This member ties two corner blocks at the end of a robot's load frame, and holds a laser scanner and other units.

1. Datum: the middle of its length and its underside. The blocks' facing sides are 378 mm apart.
2. A cover rests on its top, 30 mm above the datum.
3. Brackets bear on its outer and inner faces, 30 mm apart.
4. The outer face needs M5 threads at x = ±125 and ±155, the inner face at x = -171.5 and -123.5, all 10 mm up. After the frame is joined, only the outside can be reached.
5. The scanner weighs 1.2 kg, and its axis is 69 mm out from the member's middle. It may tilt by 0.1° at most.
6. The same piece must serve front and rear.
7. Make 1,000 a year; the blocks are weldable steel.

Twist is what would spoil the scanner's aim, so I choose a closed section: 30 x 30 x 2 mm S235 tube. The scanner's 12 N at 69 mm gives 0.8 N m. Over the 50 mm or so from bracket to block, this tube turns by less than 0.001°. The section also matches the cover's height and the spacing of the bracket faces without any machining.

The tube is sawn to 378 mm and welded between the blocks. A 2 mm wall is too thin for M5 threads, so 7 mm holes take blind rivet nuts, which are set from outside. These nuts are 12 mm long. Where two face each other, near x = -125, the 30 mm tube leaves 6 mm between their ends.

All six holes are in every piece, so front and rear are alike and some holes stay empty. The outer four are drilled after welding, as they place the scanner. The inner two are drilled before it, to vent the tube: the blocks close its ends, and hot air shut inside could blow through the last weld.

CAD program (CadQuery, mm):

```python
"""Frame cross. The origin is the centre of the tube, 15 mm above the brief's datum; +y is the outer face."""

import cadquery as cq

SIDES = (-1, 1)  # left, right; also rear, front
SKIN = 3
TOP_Z = 316
OPENINGS = [(-147.5, 278.5, 70, 37), (-172.25, 141, 36.5, 61)]  # for a top module's plugs: x, y and sizes
PAD_X = 205
PAD = 32
FRAME_TUBE = (30, 2, 3)
FRAME_TOP = TOP_Z - SKIN
FRAME_Z = FRAME_TOP - FRAME_TUBE[0]
FRAME_HOLE_Z = 293
HANGER_HOLES = (125, 155)
RIVET_NUT = (7, 12)


def tube(section, length):
    side, wall, r = section
    bore = side - 2 * wall
    inside = cq.Workplane("XY").box(length, bore, bore).edges("|X").fillet(r - wall)
    return cq.Workplane("XY").box(length, side, side).edges("|X").fillet(r).cut(inside)


TOP_BOX_HOLES = (-24, 24)

half, z = FRAME_TUBE[0] / 2, FRAME_HOLE_Z - FRAME_Z - FRAME_TUBE[0] / 2

hanger_holes = (
    cq.Workplane("XZ", origin=(0, half, 0))
    .pushPoints([(s * x, z) for x in HANGER_HOLES for s in SIDES])
    .circle(RIVET_NUT[0] / 2)
    .extrude(FRAME_TUBE[1])
)
top_box_holes = (
    cq.Workplane("XZ", origin=(0, -half, 0))
    .pushPoints([(OPENINGS[0][0] + dx, z) for dx in TOP_BOX_HOLES])
    .circle(RIVET_NUT[0] / 2)
    .extrude(-FRAME_TUBE[1])
)

result = tube(FRAME_TUBE, 2 * PAD_X - PAD).cut(hanger_holes).cut(top_box_holes)
```
